Inside a cleaning robot, water tanks and electronics share one flat aluminium tray, 572 mm wide. If a tank or hose leaks, the water must not run forward to the circuit boards. Design the barrier between them.

Take the front edge of the battery hatch as zero. The first electronic units begin 19 mm ahead of it, so the barrier has to stand in that strip. Cables cross 83 mm above the tray. The shell's inner walls come down outside the tray's edges, about 286 mm from the middle, and the shell is lowered over everything from above. The tray is 2.66 mm thick and can take small screws anywhere in the strip. There's no load beyond splashes and a fitter's hand. 1,500 a year.

An angle does this job: one leg stops the water and the other holds it down. I laser and bend it from 1.52 mm 5052 aluminium, the tray's own metal, so a wet joint doesn't corrode.

The wall stands 3 mm ahead of the hatch and is 80 mm high, just under the cables. Its foot points forward, to the dry side, and is 15 mm deep. That ends 1 mm short of the electronics and keeps the four M4 screws out of the water. The foot is bedded in sealant, because screws up to 180 mm apart would not close a thin sheet by themselves.

It is 558 mm wide, which leaves about 7 mm at each end for lowering the shell. Left open, those gaps would let water run forward round the wall's ends as easily as off the tray's edge when the robot brakes or heads down a ramp. So the sealant carries on from each end of the wall to the tray's edge, as a bead 7 mm long and 8 mm high, which sends the water over the edge and stays clear of the shell. The upper corners are rounded to 10 mm for hands and cables.

CAD program (build123d, mm):

```python
"""Splash wall. Bedded in sealant, which carries on from each end to the tray's edge as a bead 7 long and 8 high; z = 0 lies on the tray, the battery hatch's front edge is at y = -95, and forward is -y."""

import math
from build123d import *

SIDES = (1, -1)  # left, right
SHEET = 2.66
THIN = 1.52
CLEAR = {3: 3.4, 4: 4.5, 5: 5.5, 6: 6.6}  # clearance holes
SPLASH_HALF, SPLASH_Y, SPLASH_FOOT, SPLASH_H = 279, -98, 15, 80  # parts the wet end of the tray from the electrics
SPLASH_SCREWS = [(s * x, SPLASH_Y - 9.5) for s in SIDES for x in (90, 268)]


def level(z):
    return Plane.XY.offset(z)


def side(x):
    """Sketched in y and z; it faces +x."""
    return Plane.YZ.offset(x)


def front(y):
    """Sketched in x and z; it faces -y."""
    return Plane.XZ.offset(-y)


def outline(*corners):
    """A face through corners (u, v) or (u, v, radius)."""
    spots = [Vector(c[0], c[1]) for c in corners]
    ends, edges = [], []
    for k, (corner, p) in enumerate(zip(corners, spots)):
        a, b = (spots[k - 1] - p).normalized(), (spots[(k + 1) % len(spots)] - p).normalized()
        r, half = corner[2] if len(corner) > 2 else 0, math.radians(a.get_angle(b)) / 2
        ends.append((p + a * (r / math.tan(half)), p + b * (r / math.tan(half))))
        if r:
            edges.append(Edge.make_three_point_arc(ends[-1][0], p + (a + b).normalized() * (r / math.sin(half) - r), ends[-1][1]))
    edges += [Edge.make_line(ends[k - 1][1], ends[k][0]) for k in range(len(ends))]
    face = Face(Wire.combine(edges)[0])
    return face if face.normal_at().Z > 0 else -face


def mirrored(*corners):
    """An outline that is symmetric about its v axis, from the corners of one half."""
    return outline(*corners, *[(-c[0], *c[1:]) for c in corners[::-1]])


def strip(points, thickness=SHEET, radius=None):
    """The section of a sheet with square bends: points run along one face, and the metal lies to their left."""
    radius, spots = radius or thickness, [Vector(*p) for p in points]
    ways = [(b - a).normalized() for a, b in zip(spots, spots[1:])]
    near, far = [], []
    for p, a, b in zip(spots, ways[:1] + ways, ways + ways[-1:]):
        turn = round(a.cross(b).Z)
        q = p + Vector(0, 0, 1).cross(a + b if turn else a) * thickness
        near.append((p.X, p.Y, {0: 0, 1: radius + thickness, -1: radius}[turn]))
        far.append((q.X, q.Y, {0: 0, 1: radius, -1: radius + thickness}[turn]))
    return outline(*near, *far[::-1])


def prism(plane, face, length, taper=0, both=False, mode=Mode.ADD):
    """Feature: a face, sketched on a plane and extruded."""
    with BuildSketch(plane) as sketch:
        add(face)
    extrude(sketch.sketch, amount=length, taper=taper, both=both, dir=plane.z_dir, mode=mode)


def rounds(plane, places, d, length, taper=0, mode=Mode.ADD):
    """Feature: round bosses, standing on a plane."""
    with BuildSketch(plane) as sketch:
        with Locations(*places):
            Circle(d / 2)
    extrude(sketch.sketch, amount=length, taper=taper, dir=plane.z_dir, mode=mode)


def holes(plane, places, d, length=None):
    """Feature: holes from a plane, so far along its normal; without a length, through all."""
    rounds(plane if length else plane.offset(-800), places, d, length or 1600, mode=Mode.SUBTRACT)


with BuildPart() as wall:
    prism(side(0), strip([(SPLASH_Y - SPLASH_FOOT, 0), (SPLASH_Y, 0), (SPLASH_Y, SPLASH_H)], THIN), SPLASH_HALF, both=True)
    prism(front(SPLASH_Y), mirrored((SPLASH_HALF, -1), (SPLASH_HALF, SPLASH_H, 10)), 20, both=True, mode=Mode.INTERSECT)
    holes(level(0), SPLASH_SCREWS, CLEAR[4])

result = wall.part
```
